Your gear drives the middle one of three nested shafts in a robot's elbow. z = 0 is the rear of its tooth band, z forward.

Its pinion has 45 teeth, module 2, 20°, covers z = -1 to 15 and stands 137 mm away. The gear turns a 35 mm shaft that starts at z = 17, and its front end must locate the inner ring of a 35 mm bearing at z = 40. A 48 mm lip seal runs on it at z = 30 to 38.

It also houses the next shaft's parts: a 20 × 42 × 12 bearing at z = 4 to 16, which must be held from behind, and a 42 mm seal at z = -4.75 to 2.25.

Neighbours: a 78 mm gear ends at z = -7. A 204 mm gear with a 62 mm bore begins at z = 17. Peak torque is 65 N m, speed 1,400 rpm, in an oil bath. One per robot, 300 a year.

The centre distance sets 92 teeth: 2 × (45 + 92) / 2 = 137 mm. The peak force is 65 / 0.092 = 707 N, light for a 14 mm face. The teeth and the seal's land must resist wear, so I use 16MnCr5, turned, hobbed and case-hardened, with bore, bearing seat and seal land ground.

One piece does four jobs. Behind the teeth a 54 mm collar reaches z = -6, 1 mm short of the next gear, and gives the inner seal its seat. The 42 mm bore runs on to a shoulder at z = 16 for the bearing, and a circlip groove holds that bearing from behind.

In front, the hub steps down to the 48 mm land and a 45 mm nose that meets the next bearing at z = 40. The 35 mm bore is a light press fit with a keyway for a low 8 × 5 key, which leaves 3.8 mm of metal under the seal land.

The part in CadQuery (millimetres):

```python
"""J5 gear."""

import math
import cadquery as cq

PLAY = 0.04  # off the shaft, in a slip fit
TIGHT = 0.02  # on the shaft, in a press fit
SNUG = 0.01  # off the bore of a keyed gear, which is pressed on cold


def polar(r, angle):
    return r * math.cos(math.radians(angle)), r * math.sin(math.radians(angle))


CLIP_GROOVE, CLIP_GROOVE_WIDTH = 44.5, 1.85  # for a retaining ring in a 42 bore, DIN 472


def section_of(points):
    """(d, z) or (d, z, chamfer) corners as (r, z) points."""
    out = []
    for before, corner, after in zip(points[-1:] + points[:-1], points, points[1:] + points[:1]):
        here = cq.Vector(corner[0] / 2, corner[1])
        if len(corner) == 2:
            out.append((here.x, here.y))
            continue
        for other in (before, after):
            cut = here + (cq.Vector(other[0] / 2, other[1]) - here).normalized() * corner[2]
            out.append((cut.x, cut.y))
    return out


TUBE_KEY = (8, 5, 18)  # DIN 6885 A; the tubes take the low form


def key_depth(key):
    return 0.6 * key[1]


def keyway_top(d, key):
    return d / 2 + key[1] - key_depth(key) + 0.3


WRIST_MODULE, COUNT = 2, 92
J5_GEAR_AT, FACE = 77, 14  # along the forearm

PRESSURE_ANGLE, BACKLASH = math.radians(20), 0.04  # off each gear and each splined shaft: 0.08 in a mesh, 1.2 arcmin at the flange for the whole J6 train


def half_gap(module, count, backlash, at):
    """Half the angle of a tooth gap at a radius."""
    r = module * count / 2
    base = r * math.cos(PRESSURE_ANGLE)
    involute = lambda angle: math.tan(angle) - angle
    return math.degrees(math.pi / 2 / count + backlash / 2 / r - involute(PRESSURE_ANGLE) + involute(math.acos(base / max(at, base))))


def flank(module, count, backlash):
    """Root, middle and tip of an involute flank as (r, half the gap's angle)."""
    r = module * count / 2
    root, tip = r - 1.25 * module, r + module
    return [(at, half_gap(module, count, backlash, at)) for at in (root, 0.55 * root + 0.45 * tip, tip)]


def tooth_gap(points, width):
    """A tooth gap from one flank's (height, half width) points, open beyond the tip."""
    root, middle, tip = points
    over = (tip[0] + 0.6, tip[1] + 0.3)
    other = lambda p: (p[0], -p[1])
    return (
        cq.Workplane("XY")
        .moveTo(*root)
        .threePointArc(middle, tip)
        .lineTo(*over)
        .lineTo(*other(over))
        .lineTo(*other(tip))
        .threePointArc(other(middle), other(root))
        .close()
        .extrude(width)
    )


SMALL_BEARING = (20, 42, 12)  # 6004
J5_JOURNAL = 35
SMALL_BEARING_AT, MIDDLE_BEARING_AT = 81, 117  # along the forearm
J5_LAND = 48

# A gear on a hollow shaft, with a land for its seal, and the seat and the circlip's groove for the next shaft's bearing; a collar carries the seat on behind the teeth.
length, hub, nose, collar = MIDDLE_BEARING_AT - J5_GEAR_AT, 54, 45, 6
bearing_at = SMALL_BEARING_AT - J5_GEAR_AT
seat = bearing_at + SMALL_BEARING[2]
tip_d = WRIST_MODULE * (COUNT + 2)

outside = [
    (hub, -collar, 0.5), (hub, 0),
    (tip_d, 0, 0.4), (tip_d, FACE, 0.4),
    (hub, FACE), (hub, seat + 5, 0.5),
    (J5_LAND, seat + 5), (J5_LAND, length - 2, 1),
    (nose, length - 2), (nose, length, 0.5),
]
inside = [
    (SMALL_BEARING[1] - TIGHT, -collar, 0.5), (SMALL_BEARING[1] - TIGHT, seat),
    (J5_JOURNAL - SNUG, seat, 0.5), (J5_JOURNAL - SNUG, length, 0.5),
]
gear = cq.Workplane("XZ").polyline(section_of(outside + inside[::-1])).close().revolve(360, (0, 0, 0), (0, 1, 0))

groove = cq.Workplane("XY", origin=(0, 0, bearing_at - CLIP_GROOVE_WIDTH)).circle(CLIP_GROOVE / 2).extrude(CLIP_GROOVE_WIDTH)
gear = gear.cut(groove)

# Spur teeth, with a tooth on +x.
gap = tooth_gap([polar(*p) for p in flank(WRIST_MODULE, COUNT, BACKLASH)], FACE).val()
gaps = [gap.rotate(cq.Vector(0, 0, 0), cq.Vector(0, 0, 1), (k + 0.5) * 360 / COUNT) for k in range(COUNT)]
gear = gear.cut(cq.Compound.makeCompound(gaps))

top = keyway_top(J5_JOURNAL, TUBE_KEY)
keyway = cq.Workplane("XY", origin=(0, 0, seat)).center(top / 2, 0).rect(top, TUBE_KEY[0] + PLAY).extrude(length - seat)
result = gear.cut(keyway)
```
